The ball screw nut that lifts a robot's tool shaft needs a rigid seat above a spinning pulley. Heights are from the tops of two pads on the arm's frame, x and y from the shaft's axis. The pads have M4 threads at x -35 and 8, y ±56, and a 4 mm dowel at x -13.5, y ±56. The nut's bearing has a 56 mm body, 10 mm long, under a flange 72 mm across, with six screws on a 64 mm circle; the flange's underside must lie 18.5 mm below the pads. The pulley below is open at the top, with a recess 82 mm wide whose floor lies 30 mm down, and its rim ends 12.5 mm down. Another pulley turns 7.5 mm above the pads. Thrust peaks at 1,400 N either way. The seat must line up with a second nut underneath. 600 a year.

The bearing has to sit lower than the pulley's rim, so the bracket is a cup hung from a flat bridge. The cup is 80 mm across, which leaves 1 mm all round in the pulley's recess, and its underside stays 1.5 mm above the recess's floor. A 10 mm floor holds the bearing's full body and gives its six M4 screws their threads.

The bridge is 6 mm thick and keeps 1.5 mm below the upper pulley. The front screws lie nearer the shaft, so each takes 1,400 × 35 / 43 / 2 = 570 N at peak thrust. The cup begins 16 mm away; on half the bridge's 54.5 mm width that gives 9,120 / 164 = 56 MPa, low for 6061.

Milling from solid suits 600 a year and the alignment. The cup's outside and the bearing faces on the pads come first. Then, held by the cup, the nut's seat and the dowel holes are cut in one set-up, so the dowels fix where the nut sits.

CAD program (build123d, mm):

```python
"""Nut bracket. Bridges the frame over the J4 pulley; its cup reaches down into that pulley and holds the screw nut's bearing.
The part is drawn about the shaft's axis; z = 0 is the cup's underside, 28.5 below the pads' tops."""

import math
from collections import namedtuple
from build123d import *

OUTER_LINK = 325
LEAD_IN = 0.5
Thread = namedtuple("Thread", "pitch clear head key sink")  # clearance hole, ISO 4762 head and key, counterbore
METRIC = {3: Thread(0.5, 3.4, 5.5, 2.5, 6.5), 4: Thread(0.7, 4.5, 7, 3, 8), 5: Thread(0.8, 5.5, 8.5, 4, 10), 6: Thread(1, 6.6, 10, 5, 11),
          8: Thread(1.25, 9, 13, 6, 15), 10: Thread(1.5, 11, 16, 8, 18), 32: Thread(1.5, 32.4, None, None, None)}
SEAM_Z = 396
LIP_H = 3
RING_BODY = 56
RING_FLANGE = 72
RING_BOLTS = 64
NUT_BRACKET_Z, NUT_BRACKET_FLOOR, NUT_BRACKET_T, NUT_BRACKET_HUB, NUT_BRACKET_R = 370.5, 10, 6, 80, 41
NUT_PADS, PAD_EDGE, NUT_DOWEL = [(290, 56), (333, 56)], 4.5, (4, 12)  # behind and before the shaft
DOWN = (0, 0, -1)
SIX = range(0, 360, 60)


def tan(angle):
    return math.tan(math.radians(angle))


def polar(r, angle, centre=(0, 0)):
    return centre[0] + r * math.cos(math.radians(angle)), centre[1] + r * math.sin(math.radians(angle))


def mirrored(points):
    """Each point with its twin on the other side of y = 0."""
    return [(p[0], side * p[1], *p[2:]) for p in points for side in (1, -1)]


def level(points, z):
    return [(x, y, z) for x, y in points]


def circle_of(d, angles, z, centre=(0, 0)):
    return level([polar(d / 2, angle, centre) for angle in angles], z)


def turned(profile, rounds=(), chamfers=()):
    """A solid of revolution about z from (radius, z) corners; rounds: (corner, radius) pairs; chamfers: corners that get a lead-in."""
    with BuildPart() as body:
        with BuildSketch(Plane.XZ) as half:
            Polygon(*profile, align=None)
            for corner, radius in rounds:
                fillet(half.vertices().sort_by_distance((*corner, 0))[0], radius)
            for corner in chamfers:
                chamfer(half.vertices().sort_by_distance((*corner, 0))[0], LEAD_IN)
        revolve(axis=Axis.Z)
    return body.part


def seat(d, z, deep):
    """The room of a round seat with its lead-in, from z down by deep (up, if negative)."""
    s = math.copysign(1, deep)
    return turned([(0, z), (d / 2 + LEAD_IN, z), (d / 2, z - s * LEAD_IN), (d / 2, z - deep), (0, z - deep)])


def drafted(face, z0, z1, angle):
    """A face of Plane.XY, drawn from z0 to z1 and narrowing by angle."""
    body = Solid.extrude_taper(face, face.normal_at() * abs(z1 - z0), angle) if angle else Solid.extrude(face, (0, 0, z1 - z0))
    return (body if body.center().Z * (z1 - z0) > 0 else body.mirror(Plane.XY)).moved(Pos(0, 0, z0))


Holes = namedtuple("Holes", "at way d deep kind through sink fine", defaults=("drill", False, None, None))


def tapped(at, way, m, deep, through=False, fine=None):
    return Holes(at, way, m, deep, "tap", through, fine=fine)


def pitch_of(holes):
    return holes.fine or METRIC[holes.d].pitch


def passing(at, way, m, wall, sink=0):
    """Clearance holes for screws, counterbored so deep."""
    return Holes(at, way, METRIC[m].clear, wall, "drill", True, (METRIC[m].sink, sink) if sink else None)


def pilot_hole(holes):
    """Diameter and depth that are drilled before a tap or reamer."""
    if holes.kind == "tap":
        pitch = pitch_of(holes)
        return round(holes.d - pitch + 0.001, 1), holes.deep + 3 * pitch
    return (round(holes.d - 0.2, 1), holes.deep + 1) if holes.kind == "ream" else (holes.d, holes.deep)


def hole_room(holes):
    r, (core, deep) = holes.d / 2, pilot_hole(holes)
    mouth = [(r, 0)]
    if holes.sink:
        wide, sunk = holes.sink[0] / 2, holes.sink[1]
        mouth = [(wide, 0), (wide, -sunk), (r, -sunk)] if sunk else [(wide, 0), (r, r - wide)]
    floor = [(0, -holes.deep)]
    if not holes.through:  # the drill's point
        floor = [(core / 2, -holes.deep), (core / 2, -deep)] * (deep > holes.deep) + [(0, -deep - core / 2 * tan(20))]
    return turned([(0, 0), *mouth, (r, -holes.deep), *floor])


def mouths(holes, lift=0):
    """A place on each hole, z out of it, where a screw's head bears."""
    way = Vector(holes.way)
    return [Location(Plane(Vector(at) + way * ((holes.sink and holes.sink[1] or 0) - lift), z_dir=-way)) for at in holes.at]


def drill(*groups):
    """Cuts groups of holes into the part that is being built."""
    for holes in groups:
        room = hole_room(holes)
        add([room.moved(place) for place in mouths(holes._replace(sink=None))], mode=Mode.SUBTRACT)


LIP_Z = SEAM_Z + LIP_H
PAD_X = (NUT_PADS[0][0] + NUT_PADS[1][0]) / 2
PAD_DOWELS = Holes(level(mirrored([(PAD_X, NUT_PADS[0][1])]), LIP_Z), DOWN, NUT_DOWEL[0], NUT_DOWEL[1] / 2, "ream")
NUT_BRACKET_H = LIP_Z + NUT_BRACKET_T - NUT_BRACKET_Z
BRACKET_BOLTS = passing([(x - OUTER_LINK, y, NUT_BRACKET_H) for x, y in mirrored(NUT_PADS)], DOWN, 4, NUT_BRACKET_T)
BRACKET_DOWELS = Holes([(x - OUTER_LINK, y, NUT_BRACKET_H) for x, y, _ in PAD_DOWELS.at], DOWN, NUT_DOWEL[0] + 0.03, NUT_BRACKET_T, "ream", True)
BRACKET_TAPS = tapped(circle_of(RING_BOLTS, SIX, NUT_BRACKET_FLOOR), DOWN, 4, NUT_BRACKET_FLOOR, True)


def nut_bracket_outline():
    front = NUT_PADS[1][0] + PAD_EDGE - OUTER_LINK
    with BuildSketch() as flat:
        with Locations((front, 0)):
            RectangleRounded(front + NUT_BRACKET_R + 1, 2 * (NUT_PADS[0][1] + PAD_EDGE), PAD_EDGE, align=(Align.MAX, Align.CENTER))
        Circle(NUT_BRACKET_R)
        fillet(flat.vertices().filter_by(lambda v: abs(math.hypot(v.X, v.Y) - NUT_BRACKET_R) < 0.01 and abs(v.Y) > 1), 10)
    return flat.face()


under, hub = NUT_BRACKET_H - NUT_BRACKET_T, NUT_BRACKET_HUB / 2
with BuildPart() as bracket:
    add([turned([(0, 0), (hub, 0), (hub, under), (0, under)]), drafted(nut_bracket_outline(), under, NUT_BRACKET_H, 0)])
    add([seat(RING_FLANGE + 1, NUT_BRACKET_H, NUT_BRACKET_H - NUT_BRACKET_FLOOR), seat(RING_BODY, NUT_BRACKET_FLOOR, NUT_BRACKET_FLOOR)], mode=Mode.SUBTRACT)
    drill(BRACKET_BOLTS, BRACKET_DOWELS, BRACKET_TAPS)

result = bracket.part
```
